This part is the lower half of a clamp that holds a lift motor on a drone's boom. The boom is a carbon tube, 25 mm outside and 23 mm inside, and the motor's leads run through it. The upper half belongs to the motor mount: it grips the tube over 36 mm, centred 50 mm inboard of the rotor's axis, and ends 0.5 mm above the tube's centre plane. It has four clearance holes for M3 screws coming from above, 22 mm apart along the tube and 32 mm across.

The rotor pulls up with 65 N. The clamp must not crush the tube, and it comes off for service or to fit a smaller transport case. When it goes back the motor must stand upright again; for that the tube has a 3.1 mm hole underneath, at the middle of the clamp. Outdoor use, 80 a year.

The pull acts 50 mm from the clamp's middle, so it tips the mount with 3.25 N m. Over screw rows 22 mm apart, the outer pair takes about 180 N, or 90 N a screw. Threads in 6061-T6 hold that in a thin ear, where plastic would creep and let go of the tube.

The cap is a half ring with a 25 mm bore and a 2.5 mm wall, 36 mm long, with ears to 46 mm across. It stops 0.5 mm short of the centre plane, so a 1 mm slit lets the screws close on the tube. The ears are 4.5 mm thick, one and a half diameters of M3 thread, and a 3.2 mm radius eases the corner to the ring. The screws stand 3.5 mm outside the bore, which keeps bending of the ears small. Only the tube stops the slit from closing, so the screws are tightened to 0.3 N m and no more: about 500 N each, over five times the pull. Together they press on the tube with 2.2 MPa, which puts some 28 MPa round its 1 mm wall, and carbon bears that.

A fifth M3 hole in the middle takes a short screw that enters the tube and sets the motor upright. It must be M3 x 4: through 2.5 mm of cap and 1 mm of tube it ends 0.5 mm inside, while a longer one can cut into the motor's leads. At 80 a year it is milled from flat bar in two set-ups, tapped and anodised.

CAD program (CadQuery, mm):

```python
"""Mount cap, drawn upside down: its ring is toward +z.

The origin is on the rotor's axis, in the tube's centre plane; -x points inboard along the tube.
"""

import math

import cadquery as cq

BOOM_D = 25
TUBE_GAP = 32
MOUNT_W = 46
MOUNT_TOP = 5
COLLAR_L = 36
COLLAR_R = 15
COLLAR_BLEND = 3.2
CLAMP_GAP = 1
CLAMP_SCREWS = (22, 32)
COLLAR_X = -TUBE_GAP - COLLAR_L / 2


def grid(pitch, x=0, y=0):
    return [(x + i * pitch[0] / 2, y + j * pitch[1] / 2) for i in (1, -1) for j in (1, -1)]


def half_collar():
    """Half of the clamp round the boom, with an ear to each side."""
    ear_y = math.sqrt(COLLAR_R**2 - MOUNT_TOP**2)
    return (
        cq.Workplane("YZ", origin=(-TUBE_GAP, 0, 0))
        .moveTo(-MOUNT_W / 2, CLAMP_GAP / 2)
        .lineTo(-MOUNT_W / 2, MOUNT_TOP)
        .lineTo(-ear_y, MOUNT_TOP)
        .threePointArc((0, COLLAR_R), (ear_y, MOUNT_TOP))
        .lineTo(MOUNT_W / 2, MOUNT_TOP)
        .lineTo(MOUNT_W / 2, CLAMP_GAP / 2)
        .close()
        .extrude(-COLLAR_L)
        .edges("|X")
        .filter(lambda e: abs(e.Center().y) < COLLAR_R)
        .fillet(COLLAR_BLEND)
    )


boom = cq.Workplane("YZ").circle(BOOM_D / 2).extrude(-3 * COLLAR_L)
screws = (
    cq.Workplane("XY")
    .pushPoints(grid(CLAMP_SCREWS, COLLAR_X) + [(COLLAR_X, 0)])
    .circle(1.5)  # M3
    .extrude(2 * COLLAR_R)
)

result = half_collar().cut(boom).cut(screws)
```
